An encoder's glass code disc needs a hub that fixes it to the spindle.

Datum: the inner ring of the spindle's ball bearing, 10.2 mm across, against which the hub rests. The spindle is 6.004 mm in diameter and ends at 16.5 mm. A fixed lip with a 16 mm bore surrounds it up to 1.5 mm. The disc's near face must lie at 4 mm, within 0.03 mm, because a fixed mask stands only 0.3 mm before it. Mask and holder begin 12.25 mm from the axis. The disc weighs 7 g, is 1.5 mm thick and has a 14.4 mm bore; its tracks are centred under a microscope and it is then bonded.

A circuit board with a 17 mm hole lies from 8.5 to 10.1 mm. After it is fitted, the hub must still be turned on the spindle to set the commutation, and then locked from the side. Speed 4,000 rpm, air at 85 °C, 6,000 a year.

Runout and the 4 mm height matter most, so the bore, the boss and the disc's seat are turned in one chucking. The nose's end is then faced to the 4 mm, with the boss in a collet and the disc's seat against the collet's face. Aluminium 6061-T6 cuts cleanly and adds little inertia.

From the bearing outward there are three steps. A nose, 9 mm in diameter and 2 mm long, touches only the inner ring and passes the lip. A 22 mm flange, 2 mm thick, then carries the disc at 4 mm. It clears the lip by 0.5 mm and the mask's holder by 1.25 mm, and gives the adhesive a ring about 3.6 mm wide. The boss is 14 mm across: the disc has 0.2 mm all round for centring, and the board's hole 1.5 mm.

The boss runs to the spindle's end, so that an M3 set screw at 13.5 mm lies behind the board, where a key can reach it. It has 4 mm of thread in the boss's wall. The bore is 6.02 mm, so the hub turns by hand until it is locked.

CAD program (FreeCAD, mm):

```python
"""Disc hub."""

import FreeCAD as App
import Part
from FreeCAD import Vector

SEAM = 0.2
SHAFT_EDGE = 0.3
CODER_BEARING = (6, 19, 6, 10.2)  # 626: bore, outside, width, inner ring
DISC_HUB_BORE = CODER_BEARING[0] + 0.02
DISC_HUB_NOSE, DISC_HUB_FLANGE, DISC_HUB_BOSS = (9, 2), (22, 2), (14, 12.5)  # diameter and length of each step
DISC_HUB_L = DISC_HUB_NOSE[1] + DISC_HUB_FLANGE[1] + DISC_HUB_BOSS[1]
SET_SCREW_Z = 13.5  # behind the board, where a key reaches it while the commutation is set


def section(*corners):
    """A half section about the z axis, from (r, z) corners."""
    points = [Vector(r, 0, z) for r, z in corners]
    return Part.Face(Part.makePolygon(points + points[:1]))


def stepped(steps, start, edge):
    """The outline of a stepped shaft, with each outer edge broken."""
    corners, before = [], 0
    for k, (d, end) in enumerate(steps):
        after = steps[k + 1][0] if k + 1 < len(steps) else 0
        rise = min(edge, 0.2 * (d - before))
        corners += [(d / 2 - rise, start), (d / 2, start + rise)] if d > before else [(d / 2, start)]
        corners += [(d / 2, end - edge), (d / 2 - edge, end)] if d > after else [(d / 2, end)]
        start, before = end, d
    return corners


DISC_HUB_STEPS = [DISC_HUB_NOSE, (DISC_HUB_FLANGE[0], DISC_HUB_NOSE[1] + DISC_HUB_FLANGE[1]), (DISC_HUB_BOSS[0], DISC_HUB_L)]

bore = DISC_HUB_BORE / 2
profile = section((bore, SHAFT_EDGE), (bore + SHAFT_EDGE, 0), *stepped(DISC_HUB_STEPS, 0, SEAM), (bore + SHAFT_EDGE, DISC_HUB_L),
                  (bore, DISC_HUB_L - SHAFT_EDGE))
hub = profile.revolve(Vector(0, 0, 0), Vector(0, 0, 1), 360)
set_screw = Part.makeCylinder(3 / 2, DISC_HUB_BOSS[0], Vector(0, 0, SET_SCREW_Z), Vector(1, 0, 0))

result = hub.cut(set_screw)
Part.show(result)
```
